- Carries the print of a toy grabber in the shop and hangs the toy, 145 g, on a peg hook of wire up to 5 mm thick.
- It sits on the toy's arm, a tube 23 wide and 11.5 deep with 4.4 mm corners. Datum: the tube's centreline, and the handle's neck as y = 0.
- The tube is bare from y = 0 to 202.5. Neck and wrist at its ends are 16 mm deep and at least 28 mm wide. The hand beyond is 63 mm wide and 16 mm or more deep, the handle wider.
- Print face: at least 140 x 50 mm a side, hanging hole included.
- It may reach up to 60 mm from the centreline to one side.
- Customers must not be able to slip it off, and must be able to work the toy with it in place.
- Dry shop air; 200,000 a year.

A closed sleeve leaves both ends of the toy free, and at 138 mm round it can't pass the hand. It is 0.5 mm card, cut on a steel-rule die, folded round a former and glued along its free edges.

The fold has a radius of 7.5 mm, so the sleeve is at most 14.5 mm high inside and stops at the 16 mm deep neck and wrist. At 200 mm long it has 2.5 mm of play. From the fold the two leaves close in at 7.3° each, touch the tube's corners and meet 52 mm from the centreline. That leaves a flat face 55 mm wide, over 155 mm long.

The hanging slot, 24 x 5 mm, has a 6 mm round notch for the wire, with 6.5 mm of card outside it. The ends slant back by 18 mm towards the outer edge. The leaves meet in a wedge, with little area for glue, so that joint needs a trial.

The model, in FreeCAD:

```python
"""Card."""

import math

import FreeCAD as App
import Part
from FreeCAD import Vector

SHAFT_W = 23
SHAFT_H = 11.5
CARD_L = 200
CARD_T = 0.5
CARD_EDGE = 52
CARD_SLANT = 18
CARD_CORNER, CARD_SPINE, CARD_R, CARD_TAPER = 15, -4.7, 7.5, 7.3  # folded to a teardrop that hugs the shaft
HANGER_X, HANGER_L, HANGER_W = 40, 24, 5


def upright_edges(shape):
    """The edges that run along Z."""
    return [e for e in shape.Edges if abs(e.Vertexes[0].Z - e.Vertexes[-1].Z) > 1]


def card_plan():
    """One leaf with its slot for a shop's peg hook, as a block twice as high as the shaft."""
    outline = [(-SHAFT_W, 0), (CARD_CORNER, 0), (CARD_EDGE, CARD_SLANT),
               (CARD_EDGE, CARD_L - CARD_SLANT), (CARD_CORNER, CARD_L), (-SHAFT_W, CARD_L)]
    points = [Vector(x, y, -SHAFT_H) for x, y in outline]
    leaf = Part.Face(Part.makePolygon(points + points[:1])).extrude(Vector(0, 0, 2 * SHAFT_H))
    for x, radius in ((CARD_CORNER, 8), (CARD_EDGE, 5)):
        corners = [e for e in upright_edges(leaf) if abs(e.Vertexes[0].X - x) < 0.001]
        leaf = leaf.makeFillet(radius, corners)

    slot = Part.makeBox(
        HANGER_W, HANGER_L, 4 * SHAFT_H,
        Vector(HANGER_X - HANGER_W / 2, CARD_L / 2 - HANGER_L / 2, -2 * SHAFT_H),
    )
    slot = slot.makeFillet(2, upright_edges(slot))

    eye_base = Vector(HANGER_X + HANGER_W / 2, CARD_L / 2, -2 * SHAFT_H)
    eye = Part.makeCylinder(3, 4 * SHAFT_H, eye_base)
    eye.rotate(eye_base, Vector(0, 0, 1), 180)  # keeps the seam inside the slot
    return leaf.cut(slot).cut(eye)


taper = math.radians(CARD_TAPER)
sin, cos = math.sin(taper), math.cos(taper)
run = (CARD_EDGE - CARD_SPINE - CARD_R * sin) / cos  # length of each flat leaf


def leaf_line(r):
    """Where a leaf's face leaves the spine's arc of radius r, and where it ends."""
    x, z = CARD_SPINE + r * sin, r * cos
    return (x, z), (x + run * cos, z - run * sin)


r_out, r_in = CARD_R + CARD_T / 2, CARD_R - CARD_T / 2
(xo, zo), (xo_end, zo_end) = leaf_line(r_out)
(xi, zi), (xi_end, zi_end) = leaf_line(r_in)

profile = Part.Wire([
    Part.makeLine(Vector(xo_end, 0, zo_end), Vector(xo, 0, zo)),
    Part.Arc(Vector(xo, 0, zo), Vector(CARD_SPINE - r_out, 0, 0), Vector(xo, 0, -zo)).toShape(),
    Part.makeLine(Vector(xo, 0, -zo), Vector(xo_end, 0, -zo_end)),
    Part.makeLine(Vector(xo_end, 0, -zo_end), Vector(xi_end, 0, -zi_end)),
    Part.makeLine(Vector(xi_end, 0, -zi_end), Vector(xi, 0, -zi)),
    Part.Arc(Vector(xi, 0, -zi), Vector(CARD_SPINE - r_in, 0, 0), Vector(xi, 0, zi)).toShape(),
    Part.makeLine(Vector(xi, 0, zi), Vector(xi_end, 0, zi_end)),
    Part.makeLine(Vector(xi_end, 0, zi_end), Vector(xo_end, 0, zo_end)),
])
card = Part.Face(profile).extrude(Vector(0, CARD_L, 0)).common(card_plan()).removeSplitter()

result = card
Part.show(result)
```
